- Pivot of a wheelchair's removable footrest.
- Datum: top face of the fixed socket, on its axis.
- Socket: 18.0 mm bore, 45 mm deep, 28 mm outside. The footrest's weight rests on its top face.
- An M6 clamp screw presses on the pin from the side, 7 mm below the datum.
- The footrest's 25 mm tube leaves sideways, with its axis 27 mm above the datum.
- Motion by hand: lift 16 mm, swing 90°, or lift right out.
- Worst load: 300 N on the footplate, 263 mm from the pin's axis, with the footrest's lower latch undone.
- Used daily, unlubricated. 20 a year.

With the latch undone the pin alone resists 300 × 263 mm = 79 N m. At 17.9 mm diameter it has 563 mm³, so the stress at the socket's mouth is 140 MPa. S355 bar takes that with margin.

The 0.1 mm of play lets the pin turn and lift by hand. It is 44 mm long in a 45 mm bore, so it never touches bottom and the weight stays on the shoulder. Lifted 16 mm, it still has 28 mm of guidance while the footrest swings. A 1 mm chamfer helps it find the bore.

Above the socket it becomes a 28 mm head, matching the socket's outside. The head is 42 mm high: the tube meets it between 14.5 and 39.5 mm, so the whole joint lies on the head. Pin and head are turned in one piece, so no joint lies at the most heavily bent section.

The model, in CadQuery:

```python
"""Hanger pin."""

import cadquery as cq

SOCKET_D = 28
SOCKET_TOP = 428
PIN_TOP = 470
PIN_D, PIN_LENGTH, PIN_PLAY = 18, 44, 0.1

PIN_R = (PIN_D - PIN_PLAY) / 2

head = (
    cq.Workplane("XY")
    .circle(SOCKET_D / 2)
    .extrude(PIN_TOP - SOCKET_TOP)
    .faces(">Z").edges().fillet(2)
    .faces("<Z").edges().chamfer(0.5)
)

pin = (
    cq.Workplane("XY")
    .circle(PIN_R)
    .extrude(-PIN_LENGTH)
    .faces("<Z").edges().chamfer(1)
)

result = head.union(pin)
```
